Closing this part locks a reagent cartridge in its holder and pulls an air manifold down on it. Datum: middle of the cartridge when home, on the holder's underside; y rearward, z up.

- Holder: 54 mm wide, front face y −20, bay floor z 5.5. Pivot pins of 3 mm stand 6.5 mm out of both sides at y −16, z 9.5.
- A plate lies below at z 0. Opened by 90°, the part rests there, and the cartridge slides in over it.
- The cartridge's fin ends at y −19.7 when home.
- Manifold: 67 mm wide; shut, its side pins stand at y 0, z 50.6. Flat links, whose length you set, join them to 3.03 mm pins in your part. Opening must raise it at least 2.5 mm.
- Each link pulls up to 150 N, 250 N downward in all when shut. The part must stay shut by itself and open with under 20 N at its tip.

200 a year; wiped with ethanol.

With 250 N to hold and 20 N to spend, the gate has to be a toggle. Its link pins sit 4.2 mm from the pivot, which lifts the manifold 3.2 mm. Shut, they stand 12° past dead centre, so the load presses the gate against the holder. This takes links of 48.22 mm between hole centres. Opening takes 250 × 0.86 / 29.3 = 7.3 N, plus about 4 N for friction of 0.15 in the pins.

The plate is 5.5 mm thick, from 4 to 9.5 mm off the pivot. Opened, it fills the height between the plate below and the bay floor, and the cartridge slides over without a step.

Two knuckles, 6.2 mm wide, straddle the holder. The pivot holes are 3.1 mm and run free; the link pins press into 3.0 mm. A web of 1.15 mm stays between them. It is loaded in compression, at 150 / (3 × 5) = 10 MPa.

Milled aluminium lets both pairs of holes be reamed in line. It is black anodised.

CAD program (FreeCAD, mm):

```python
"""Gate."""

import math

import FreeCAD as App
import Part
from FreeCAD import Vector

RIGHT = Vector(1, 0, 0)
FAR = 500
PLAY = 0.3


def pair(*points):
    """The points, and their mirror images on the left."""
    return [(side * x, *rest) for side in (1, -1) for x, *rest in points]


def span(size, middle=0):
    return middle - size / 2, middle + size / 2


CARTRIDGE_Z = (13, 21.5, 41.5)
HOLDER_W = 54
HOLDER_Y = (-20, 11.6, 37)
SEAL_T, SQUEEZE = 4, 0.9  # 40 Shore A
MANIFOLD_Z = CARTRIDGE_Z[2] - SQUEEZE + SEAL_T
MANIFOLD_W = 67
MANIFOLD_T = 12
GALLERY_Z = MANIFOLD_Z + MANIFOLD_T / 2
GATE_AXIS = (-16, 9.5)
GATE_W = 37
GATE_L = 30
KNUCKLE_R = 7
CRANK = 4.2
PAST_CENTRE = 12
PIN_D = 3
CRANK_ANGLE = math.atan2(-GATE_AXIS[0], GALLERY_Z - GATE_AXIS[1]) + math.radians(PAST_CENTRE)
CRANK_PIN = (GATE_AXIS[0] - CRANK * math.sin(CRANK_ANGLE), GATE_AXIS[1] - CRANK * math.cos(CRANK_ANGLE))


def slab(xs, ys, zs, r=0):
    """A box between the given limits, its edges along y rounded by r."""
    box = Part.makeBox(xs[1] - xs[0], ys[1] - ys[0], zs[1] - zs[0], Vector(xs[0], ys[0], zs[0]))
    if r:
        box = box.makeFillet(r, [e for e in box.Edges if e.BoundBox.YLength > 1])
    return box


y, z = GATE_AXIS
inner, outer, root = HOLDER_Y[0], y - z, z + 6.5
left = -MANIFOLD_W / 2

points = [(y, z - KNUCKLE_R), (y - 4, z - KNUCKLE_R), (outer, z), (outer, z + GATE_L), (inner, z + GATE_L), (inner, z + 10), (y, z + KNUCKLE_R)]
outline = Part.makePolygon([Vector(left, *p) for p in points])
knuckle = Part.Arc(Vector(left, y, z + KNUCKLE_R), Vector(left, y + KNUCKLE_R, z), Vector(left, y, z - KNUCKLE_R))
side = Part.Face(Part.Wire(outline.Edges + [knuckle.toShape()]))
gate = side.extrude(RIGHT * MANIFOLD_W)
corner = Vector(0, inner, z + 10)
gate = gate.makeFillet(3.2, [e for e in gate.Edges if e.CenterOfMass.distanceToPoint(corner) < 0.01])

gate = gate.cut(slab(span(HOLDER_W + 2 * PLAY), (inner, FAR), span(FAR)))

through = (outer - 1, 0)
reliefs = [slab(span(HOLDER_W + 2 * PLAY), through, span(40, root - 20), 2.2)]
for cx, cz in pair((GATE_W / 2 + 20, z + 36)):
    reliefs.append(slab(span(40, cx), through, span(40, cz), 3.2))
for relief in reliefs:
    gate = gate.cut(relief)

gate = gate.cut(Part.makeCylinder((PIN_D + 0.1) / 2, MANIFOLD_W, Vector(left, *GATE_AXIS), RIGHT))
gate = gate.cut(Part.makeCylinder(PIN_D / 2, MANIFOLD_W, Vector(left, *CRANK_PIN), RIGHT))

result = gate.removeSplitter()
Part.show(result)
```
